Cleaners change the roller brush of our scrubbing robot through one end of its housing, without tools. Please design the hatch that closes that end and carries the brush's bearing; 200 a year.

Everything is measured from the brush axis, 50 mm above the floor, seen from the side. The housing's end plate has an opening 104 mm wide with a round top 52 mm above the axis, open towards the floor; the plate's own lower edge is 38 mm below the axis. It has two M5 threads for thumb screws: one 52 mm behind and 47 mm above, one 63 mm ahead and 5 mm below.

On the hatch's outer face sits a bearing cup with a 58 mm flange and three 4.5 mm holes on a 47 mm circle, the first straight up. A 16 mm shaft passes through. A jammed brush loads the bearing with about 60 N. Detergent and grit are constant.

A flat plate is enough here: the hatch covers a hole and holds a bearing against 60 N. I cut it by laser from 4 mm stainless 304, which stands the detergent bare.

It laps the opening by 10 mm behind, 21 mm ahead, where the lower screw sits, and 6 mm on top. Its lower edge stays 32 mm below the axis, 6 mm higher than the end plate's, so the end plate meets a bump first.

The shaft passes through a 24 mm hole with 4 mm to spare all round. Three M4 threads take the cup's screws; 4 mm of plate gives each more than five turns, so no nuts are needed inside, where the bristles run.

The thumb screws pass through 5.3 mm holes. They also locate the bearing, and their 0.15 mm of play on each side hardly tilts a long roller.

The part in CadQuery (millimetres):

```python
"""Brush hatch. x points outward from its inner face, y ahead and z up. The origin lies on the floor, so that the brush axis is at y = 175, z = 50."""

import cadquery as cq

BRUSH_D = 100
BRUSH_Y = 175
BRUSH_Z = BRUSH_D / 2
DECK_TOP = 108
END_T = 4
HATCH_SCREWS = [(123, 97), (238, 45)]
CUP_PCD = 47

hatch = (
    cq.Workplane("YZ")
    .polyline([(113, 18), (248, 18), (248, 68), (218, DECK_TOP), (113, DECK_TOP)])
    .close()
    .extrude(END_T)
)
hatch = hatch.edges("|X and (not (<Y or <Z))").fillet(10)
hatch = hatch.edges("|X and (<Y or <Z)").fillet(5)

# cup seat
hatch = (
    hatch.faces(">X")
    .workplane(origin=(0, BRUSH_Y, BRUSH_Z))
    .hole(24)
    .polarArray(CUP_PCD / 2, 90, 360, 3)
    .hole(4)
)

hatch = (
    hatch.faces(">X")
    .workplane(origin=(0, 0, 0))
    .pushPoints(HATCH_SCREWS)
    .hole(5.3)
)

result = hatch
```
